One end wall of an indoor transformer cabinet admits a 4 in conduit, 139 mm from the wall's middle toward the front panel and 261 mm above the floor, and a 1 in conduit at 232 and 169 mm on the same side. With heights from the floor, it starts at 76 mm; M6 screws at ±106 and ±318 mm join it to nuts in a floor pan at 98 mm and to a cover at 1294 mm, whose sheet rests on it at 1312 mm, and a 720 mm ledge is spot-welded inside, its top at 1158 mm. Front and rear panels lie against it 368 mm either side of the middle, each held by five M6 screws 15.5 mm in from the wall's outer face, at 164 mm and every 243 mm above, and the pan's rims fill the bottom corners up to 114 mm; 400 a year are needed.

Four neighbours screw to this wall, and two of them at right angles to it. A 2 mm DC01 sheet with both upright edges folded inward gives all the seats with two bends. It is laser-cut and bent, and powder-coated once the ledge is in, since spot welds need bare steel.

- **Flanges 25 mm deep.** Each carries five clinch nuts for an access panel, which can then be unscrewed from outside. The folds also stiffen the tall sheet.
- **Bottom corners cut away, 5 × 39 mm.** The pan's rims stand there up to 38 mm above the wall's lower edge, and full-length flanges would strike them.
- **Top and bottom rows.** The top has 8.7 mm holes for nuts, since the cover's screws come from outside. The bottom has 7.5 mm clearance holes, because the pan holds those nuts.
- **Height 1235.9 mm.** That leaves 0.1 mm under the cover for the coating.
- **Conduit holes of 115 and 35 mm.** About 56 mm of sheet remains between them.

The model, in FreeCAD:

```python
"""Entry side. z = 0 is its lower edge, 76 above the floor; y = 0 is its outer face, and +x points to the front panel."""

import FreeCAD as App
import Part
from FreeCAD import Vector

DEPTH, HEIGHT = 736, 1314
COVER_WIDTH = 1067
SHEET = 2
RELIEF = 1
COVER_PLAY, COAT = 1.5, 0.1  # inside each lip; under the cover, where it lies on the sides' edges
WIDTH = COVER_WIDTH - 2 * (SHEET + COVER_PLAY)
FOOT_HEIGHT = 76
PAN_RIM = 38
SIDE_FLANGE = 25
CONDUITS = ((139, 261, 115), (232, 169, 35))  # x, z, hole: 4 in and 1 in trade size conduit
SCREW_CLEAR = 7.5
CLINCH_HOLE = 8.7
SIDE_SCREW_XS = [212 * (k - 1.5) for k in range(4)]
EDGE_SCREW_Y, EDGE_SCREW_ZS = 514.5, [164 + 243 * k for k in range(5)]
SILL_SCREW_Z, COVER_SCREW_Z = 98, 1294


def rounded_block(inset, radius, height):
    """Block inset from the side's outer faces, with its two upright edges at the web rounded."""
    block = Part.makeBox(DEPTH - 2 * inset, SIDE_FLANGE - inset, height, Vector(inset - DEPTH / 2, inset, 0))
    edges = [e for e in block.Edges if e.BoundBox.ZLength > height / 2 and abs(e.CenterOfMass.y - inset) < 0.01]
    return block.makeFillet(radius, edges)


def web_hole(x, z, hole):
    """Cutter for a hole through the web, with z from the floor."""
    return Part.makeCylinder(hole / 2, 3 * SHEET, Vector(x, -SHEET, z - FOOT_HEIGHT), Vector(0, 1, 0))


def make_plain_side():
    # The far side is the near one without conduit holes
    height = HEIGHT - SHEET - COAT - FOOT_HEIGHT
    side = rounded_block(0, 2 * SHEET, height).cut(rounded_block(SHEET, SHEET, height))

    cutters = []
    notch, rise = 2 * SHEET + RELIEF, PAN_RIM + RELIEF
    for x in (-DEPTH / 2, DEPTH / 2):  # the flanges stop above the pan's rim
        cutters.append(Part.makeBox(2 * notch, 2 * SIDE_FLANGE, 2 * rise, Vector(x - notch, -SIDE_FLANGE, -rise)))
    for z, hole in ((SILL_SCREW_Z, SCREW_CLEAR), (COVER_SCREW_Z, CLINCH_HOLE)):
        cutters += [web_hole(x, z, hole) for x in SIDE_SCREW_XS]
    for z in EDGE_SCREW_ZS:
        start = Vector(-DEPTH, WIDTH / 2 - EDGE_SCREW_Y, z - FOOT_HEIGHT)
        cutters.append(Part.makeCylinder(CLINCH_HOLE / 2, 2 * DEPTH, start, Vector(1, 0, 0)))
    return side.cut(cutters)


result = make_plain_side().cut([web_hole(x, z, hole) for x, z, hole in CONDUITS])
Part.show(result)
```
